One of eight octopus arms, seen from close by, that nod round a table figure. Each is lifted by a lever and must fall back by its own weight. Datum: centre of the root face, x outward, z up. Sizes in mm.

- Lever: a peg 5 square and 8 long, centred on the datum, with a keel on the -y side that tapers to 1 wide at y -4.6. Behind the root face the lever is 9.2 wide, from z -8 to 7.
- Hinge: level axis at x -4.5, z -3; swing -14° to +10.5°.
- Room: no point further than 63 outward from the hinge while it swings.
- Load: 10 N straight down on the tip.
- Look: a long, tapering curl with small raised details, orange.
- 200 a year, indoors up to 40 °C.

A curl that tapers to a thin tip, with bumps only 0.3 mm high, is work for resin. It is printed solid, lying on its side, then painted with the socket masked so that the glue holds.

Stretched out, 114 mm of arm would break the room limit. It turns down just past the root, then hooks up again, and the tip ends 44 mm out. The girth falls from 17.6 mm at the root to 2.5 mm at the tip.

Most of the mass stays near the root: about 11 g, centred some 23 mm from the hinge. That gives 0.11 N × 23 mm = 2.5 N mm to bring the arm down. With 10 N on the tip, the thin end sees about 12 N/mm².

The socket follows the peg and its keel with 0.15 mm a side for glue, and is 0.5 mm deeper than the peg. A lip runs under the root.

CAD program (build123d, mm):

```python
"""Tentacle."""

import math
from build123d import *

PLAY = 0.15
LEVER_W = 9.2
PEG = 5
PEG_L = 8
ROOT_R = 8.8
CUFF_R, CUFF_DROP, CUFF_L = 7.5, 1.8, 5
REACHES = [(7.5, 0, 7.9), (12.5, -92, 6.6), (17.5, 0, 6), (7.5, 132, 4.8), (16, 46, 3.4), (12, 0, 2.7), (95, -16, 1.25)]
BUMP_R, BUMP_H = 0.6, 0.3
BUMPS = {1: (0.5, 0.95), 2: (0.7,), 4: (0.2, 0.5, 0.8), 5: (0.15, 0.4, 0.65, 0.9), 6: (0.08, 0.2, 0.32, 0.44, 0.56, 0.68)}  # along these reaches


def peg_section(gap=0):
    """Square, with a keel that keys it and lets it print without support."""
    half = PEG / 2
    with BuildSketch() as section:
        Polygon((half, -half), (half, half), (-half, half), (-LEVER_W / 2, 0.5), (-LEVER_W / 2, -0.5), (-half, -half), align=None)
        if gap:
            offset(amount=gap, kind=Kind.INTERSECTION)
    return section.sketch


def spine():
    """The tentacle's centre line: one straight or arc for each reach."""
    point, way, edges = Vector(0, 0, 0), Vector(1, 0, 0), []
    for size, turn, _ in REACHES:
        if turn:
            arm = Vector(way.Z, 0, -way.X) * math.copysign(size, turn)
            edges.append(Edge.make_three_point_arc(*[point - arm + arm.rotate(Axis.Y, -turn * t) for t in (0, 0.5, 1)]))
        else:
            edges.append(Edge.make_line(point, point + way * size))
        point, way = edges[-1] @ 1, edges[-1] % 1
    return edges


girth, bumps = ROOT_R, []
with BuildPart() as tentacle:
    # a tapering loft along each reach, and small bumps down one side
    for k, (edge, (_, turn, end)) in enumerate(zip(spine(), REACHES)):
        for t in [n / 6 for n in range(7)] if turn else (0, 1):
            with BuildSketch(Plane(edge @ t, x_dir=(0, -1, 0), z_dir=edge % t)):
                Circle(girth + (end - girth) * t)
        loft()
        bumps += [edge @ t + Vector(0, girth + (end - girth) * t + BUMP_H - BUMP_R, 0) for t in BUMPS.get(k, ())]
        girth = end
    fillet(tentacle.faces().filter_by(GeomType.PLANE).sort_by(Axis.X)[-1].edges(), 0.9)
    with Locations(*bumps):
        Sphere(BUMP_R, rotation=(0, 0, -90))
    # lip under the root
    with BuildSketch(Plane.YZ):
        with Locations((0, -CUFF_DROP)):
            Circle(CUFF_R)
    extrude(amount=CUFF_L)
    # socket for the lever's peg
    with BuildSketch(Plane.YZ):
        add(peg_section(PLAY))
    extrude(amount=PEG_L + 0.5, mode=Mode.SUBTRACT)

result = tentacle.part
```
